Four disc springs load a friction clutch on an 8 mm shaft. They need something to press against that sets their force without any adjustment and also keeps the whole stack on the shaft.

The outer face of the clutch's last plate is the datum. The shaft ends 6 mm beyond it, with a 0.3 mm chamfer, and has an M4 thread 10 mm deep in its end. The springs measure 20 mm outside and 8.2 mm in the bore. Stacked loose they are 5.4 mm high. At 4.0 mm they give the 465 N that the clutch is designed for. The outermost spring touches your part with the edge of its bore.

The fitter has a hex key and no gauge. The stack must stay centred while it is pressed down. One per robot, thirty robots a year.

The force depends only on height, so the cap sets the height by its own shape. It is a small cup with a 2 mm deep mouth. When its floor meets the shaft's end, 6 mm from the plate, exactly 4 mm are left for the springs. The fitter drives the M4 screw home and the clutch is set.

The mouth is 8.1 mm wide and slips over the shaft. The loose springs stand 5.4 mm high and the shaft 6 mm, so the cap already overlaps the shaft by 0.6 mm before it starts to press. The shaft's 0.3 mm chamfer and the mouth's 0.05 mm one leave 0.25 mm of that at full diameter to guide it.

It is turned from 303 stainless bar, mouth and hole in one go, and parted off; 303 cuts cleanly. The 14 mm outside diameter gives the spring a broad ring to bear on. The mouth's chamfer ends at 8.2 mm, the spring's own bore, so the spring bears on its edge. A chamfer of 0.2 mm would open the mouth to 8.5 mm and put the spring on the chamfer's rim, 0.15 mm outside that edge. Pressed, the spring still slopes 0.3 mm over its 5.9 mm width, so the edge would dip 0.15 × 0.3 / 5.9 = 0.008 mm into the chamfer. That is 0.6% of the 1.4 mm by which the stack is pressed, and the force would stay within 1% of 465 N, but only 0.1 mm of full shaft would be left to guide the cap. The floor is 2 mm thick with a 4.5 mm hole for the screw.

CAD program (FreeCAD, mm):

```python
"""Clutch cap. Keeps everything on the shaft. It reaches over the shaft's end, so that the springs are centred before they are pressed; z from its floor."""

import FreeCAD as App
import Part
from FreeCAD import Vector

CLEAR = {2: 2.4, 2.5: 2.9, 3: 3.4, 4: 4.5, 5: 5.3}
TUBE_W = 10
PLATE_T = 3  # the bracket that holds the shaft's gearmotor
BRACKET_Y = -12
GEARBOX_Y = BRACKET_Y - PLATE_T
MAST_SHAFT_D = 8
MAST_SHAFT_L = 30
LINING_T = 1
CLUTCH_PLATE_T = 3
SPRING_H = 1
SPRINGS = 4
CLUTCH_CAP_D = 14
CLUTCH_CAP_T = 2
CLUTCH_Y, SHAFT_END_Y = TUBE_W / 2 + LINING_T, GEARBOX_Y + MAST_SHAFT_L
SPRING_Y = CLUTCH_Y + CLUTCH_PLATE_T
CLUTCH_CAP_IN = SHAFT_END_Y - SPRING_Y - SPRINGS * SPRING_H  # the cap seats on the shaft's end, which sets the springs

base = Vector(0, 0, -CLUTCH_CAP_IN)
cap = Part.makeCylinder(CLUTCH_CAP_D / 2, CLUTCH_CAP_T + CLUTCH_CAP_IN, base)
cap = cap.cut(Part.makeCylinder(MAST_SHAFT_D / 2 + 0.05, CLUTCH_CAP_IN, base))
rim = [e for e in cap.Edges
       if abs(e.CenterOfMass.z + CLUTCH_CAP_IN) < 0.001 and e.Curve.Radius < CLUTCH_CAP_D / 2 - 0.001]
cap = cap.makeChamfer(0.05, rim)  # ends at the springs' bore
cap = cap.cut(Part.makeCylinder(CLEAR[4] / 2, CLUTCH_CAP_T + CLUTCH_CAP_IN, base))

result = cap
Part.show(result)
```
